- Takes the hammer at the top of an earth rod and passes the blow into the rod's end. Removed and refitted each time a rod is added.
- Datum: the rod's end face, flat and 12.5 mm across.
- A bronze sleeve surrounds the joint. Above the datum it has 5/8-11 UNC 2B thread up to 28 mm, then a 16.2 mm counterbore to its mouth at 30 mm.
- The sleeve can sit up to 1 mm off its place. It must never be struck, and its thread must not carry the blow.
- Repeated blows of 30 kN, not always central; a pull of 6.7 kN when the string is withdrawn.
- Turned by hand, then with a pipe wrench. Used outdoors and kept in a toolbox.
- 50,000 a year.

The end of the shank has to land on the rod while the head stays off the sleeve. I make the shank 40 mm long, which leaves 10 mm under the head.

C45 is quenched and tempered to about 32 HRC, tough so that the head does not chip, then blued. Turning from bar as wide as the head would waste about 45% of the steel, so the stud is cold-headed. The head takes about 2.7 wire diameters of length, hence two blows. The 14.29 mm shank is also the right blank for rolling the thread, 29 mm long.

The end is chamfered to a flat 12.5 mm face that matches the rod's and carries 244 MPa at 30 kN. The head is 23 mm across, with a 0.6 mm crown that keeps blows near the centre. A 1 mm radius eases the corner under it, and its rims are rounded to the same radius.

The model, in build123d:

```python
"""Driving stud. Stands on the end that bears on the rod; the crown keeps the hammer's blow central."""

from build123d import *

THREAD_D = 15.875
SHANK_D = 14.29  # 9/16 inch, of rod and stud: within the 2A pitch diameter, 14.20 to 14.34, so it rolls to gauge
THREAD_L = 29  # full thread, rolled on each rod end and on the stud
END_D = 12.5  # flat end faces that butt, just under the thread's root
COUPLER_L = 60
HEAD_D = 23
HEAD_H = 14.5
HEAD_CROWN = 0.6
HEAD_EDGE = 1
HEAD_GAP = 10  # keeps the head off the coupler
STUD_L = COUPLER_L / 2 + HEAD_GAP  # reaches the rod
NECK_R = 1
END_CHAMFER = (THREAD_D - END_D) / 2
STANDING = (Align.CENTER, Align.CENTER, Align.MIN)

top = STUD_L + HEAD_H
with BuildPart() as stud:
    with BuildSketch(Plane.XZ) as outline:
        with BuildLine():
            Polyline((0, top + HEAD_CROWN), (0, 0), (SHANK_D / 2, 0), (SHANK_D / 2, STUD_L),
                     (HEAD_D / 2, STUD_L), (HEAD_D / 2, top))
            TangentArc((0, top + HEAD_CROWN), (HEAD_D / 2, top), tangent=(1, 0))
        make_face()
        fillet(outline.vertices().group_by(Axis.X)[1].sort_by(Axis.Y)[-1], NECK_R)
        fillet(outline.vertices().group_by(Axis.X)[-1], HEAD_EDGE)
    revolve(axis=Axis.Z)
    Cylinder(THREAD_D / 2, THREAD_L, align=STANDING)
    chamfer(stud.edges().sort_by(Axis.Z)[0], END_CHAMFER)

result = stud.part
```
